The top of a robot's lifting deck, under a rubber mat. Datum: deck centre, x forward, y left, mm.
- Carries a pallet load of 11.1 kN, passed on to ribs welded below: along y ±385 to ±395, and across at x 0 and ±400.
- A bent apron is welded round it, inside 1,314 x 794, corner radius 5.
- Guide sleeves with Ø44 spigots at ±625, ±280.
- Two M18 x 1 sensors look up at (465, 275) and (-465, -275). Cable clips with M5 screws sit at (512, 287) and (-512, -287).
- The battery below, x -345 to -115 and 400 wide, must lift out. Electronics in |x| 100 to 640, |y| up to 238, are serviced from above.
- Removable lids will lie flush in the openings.
- Indoors. 150 a year.

Ribs carry the load, so the plate needs only to span between them and hold their top edges: 6 mm S355, laser-cut to 1,314 x 794 to fill the apron.

Two openings of 580 x 470, centred at x ±350, uncover the battery and nearly all the width of the electronics. Between them 120 mm stays for the middle rib. Along each side 162 mm stays for sleeves, sensors and long ribs. At the ends only 17 mm is left, so there the apron has to stiffen the edge.

Holes for the sleeves' spigots are 44.6, loose enough to drop over all four before welding. Sensors and clips screw straight into the plate. Those threads are cut after welding, so that spatter and heat don't spoil them.

The model, in build123d:

```python
"""Deck plate."""

from build123d import *

SIDES = (1, -1)  # left, right; front, rear
PLAY = 0.3  # a side, round whatever is laser-cut, bent or welded
BODY_X = 752
POST_X = 625
POST_Y = 280
GUIDE_SPIGOT = (44, 5)
MAT_IN = 92
MAT_GLAND = (0, 450)
DECK_X = BODY_X - MAT_IN
DECK_Y = 400
DECK_T = 6
APRON_T = 3
APRON_R = 5
LID_X = 350
LID_SIZE = (580, 470)
PALLET_SENSOR, PALLET_SENSOR_D = (465, 275), 18  # under a pallet wherever the rails round the robot's top let it lie
COIL_AT = (545, 288)
COIL_R = 13
CLIP_ARM = 12
CLIP_OFF = (33, 24)


def slab(width, height, radius, at=(0, 0), plane=Plane.XY):
    with BuildSketch(plane) as sketch:
        with Locations(at):
            RectangleRounded(width, height, radius)
    return sketch.sketch


def holes(points, d, depth=None, plane=Plane.XY):
    with Locations(*[plane.location * Pos(*p) for p in points]):
        Hole(d / 2, depth)


DECK_CLIP = (COIL_AT[0] - CLIP_OFF[0], COIL_AT[1] - COIL_R + CLIP_ARM)
PALLET_SENSORS, DECK_CLIPS, MAT_GLANDS = ([(s * x, s * y) for s in SIDES] for x, y in (PALLET_SENSOR, DECK_CLIP, MAT_GLAND))
POSTS = [(i * POST_X, j * POST_Y) for i in SIDES for j in SIDES]


def deck_outline(more):
    return slab(2 * (DECK_X + more), 2 * (DECK_Y + more), APRON_R + APRON_T + more)


def lid_outline(more, x=0):
    return slab(LID_SIZE[0] + 2 * more, LID_SIZE[1] + 2 * more, 10, (x, 0))


with BuildPart() as part:
    with BuildSketch():
        add(deck_outline(-APRON_T))
        add([lid_outline(0, s * LID_X) for s in SIDES], mode=Mode.SUBTRACT)
    extrude(amount=DECK_T)
    holes(POSTS, GUIDE_SPIGOT[0] + 2 * PLAY)
    holes(PALLET_SENSORS, PALLET_SENSOR_D)
    holes(DECK_CLIPS, 5)

result = part.part
```
